- The part closes a loudspeaker's magnetic circuit behind a ring magnet and brings the flux up through its centre to the gap.
- Datum: the magnet's rear face, z = 0, forward positive.
- Magnet: 100 mm across, 15 mm thick, bore 45 mm within 1%, edges chamfered 0.3 mm. It is glued on and must be centred by this part.
- Top plate: z = 15 to 19, with a 23 mm bore.
- A thin conducting sleeve, 0.38 mm thick with 0.06 mm for glue, covers the pole's end. The moving bobbin's bore is 21.5 mm; allow at least 0.25 mm free. Its rear end comes back to z = 10.
- Flux across the gap: 0.3 mWb, plus leakage.
- Room: 102 mm across and 13 mm behind the datum.
- Dry indoor air. 5,000 needed yearly.

Back plate and pole are one piece, so there is no joint for the flux to cross and the pole cannot sit crooked. Low-carbon steel C10C is forged close to shape, turned and zinc plated. Pole and magnet face are cut in one chucking, which keeps them square.

- The pole is 20 mm thick. Sleeve and glue bring it to 20.88 mm, 0.31 mm inside the bobbin. Its 314 mm² carries 0.3 mWb at 0.95 T.
- It ends at z = 20, 1 mm past the top plate.
- The plate is 6 mm thick. Round the pole, π × 20 × 6 = 377 mm² gives 0.8 T.
- Leakage comes on top of both. If it equalled the gap's flux, 0.6 mWb would put the pole at 1.9 T and the plate at 1.6 T. The steel saturates at about 2 T, so it still carries that, with little to spare in the pole.
- A hub 44.4 mm across and 1.5 mm high enters even the smallest magnet bore, 44.55 mm.
- A 2 mm radius at the pole's root suits the forging. The bobbin stays about 8 mm clear of it.

CAD program (FreeCAD, mm):

```python
"""Yoke. Here z = 0 is the plate's rear face; the brief's datum, the magnet's rear face, is at z = 6."""

import math

import FreeCAD as App
import Part
from FreeCAD import Vector

PLATE_D = 91
PLATE_CHAMFER = 0.2
BACK_T, BACK_CHAMFER = 6, 1
HUB_D, HUB_H = 44.4, 1.5  # centres the magnet, whose bore is 44.55 at the least
POLE_D, POLE_H, POLE_ROOT, POLE_EDGE = 20, 26, 2, 1.2

plate, hub, pole, step = PLATE_D / 2, HUB_D / 2, POLE_D / 2, BACK_T + HUB_H

base = Part.makePolygon([
    Vector(0, 0, 0),
    Vector(plate - BACK_CHAMFER, 0, 0),
    Vector(plate, 0, BACK_CHAMFER),
    Vector(plate, 0, BACK_T - PLATE_CHAMFER),
    Vector(plate - PLATE_CHAMFER, 0, BACK_T),
    Vector(hub, 0, BACK_T),
    Vector(hub, 0, step - PLATE_CHAMFER),
    Vector(hub - PLATE_CHAMFER, 0, step),
    Vector(pole + POLE_ROOT, 0, step),
])
mid = 1 - math.sqrt(0.5)
root = Part.Arc(
    Vector(pole + POLE_ROOT, 0, step),
    Vector(pole + POLE_ROOT * mid, 0, step + POLE_ROOT * mid),
    Vector(pole, 0, step + POLE_ROOT),
).toShape()
side = Part.makeLine(Vector(pole, 0, step + POLE_ROOT), Vector(pole, 0, POLE_H - POLE_EDGE))
edge = Part.Arc(
    Vector(pole, 0, POLE_H - POLE_EDGE),
    Vector(pole - POLE_EDGE * mid, 0, POLE_H - POLE_EDGE * mid),
    Vector(pole - POLE_EDGE, 0, POLE_H),
).toShape()
top = Part.makePolygon([
    Vector(pole - POLE_EDGE, 0, POLE_H),
    Vector(0, 0, POLE_H),
    Vector(0, 0, 0),
])

profile = Part.Wire(base.Edges + [root, side, edge] + top.Edges)
result = Part.Face(profile).revolve(Vector(0, 0, 0), Vector(0, 0, 1), 360)
Part.show(result)
```
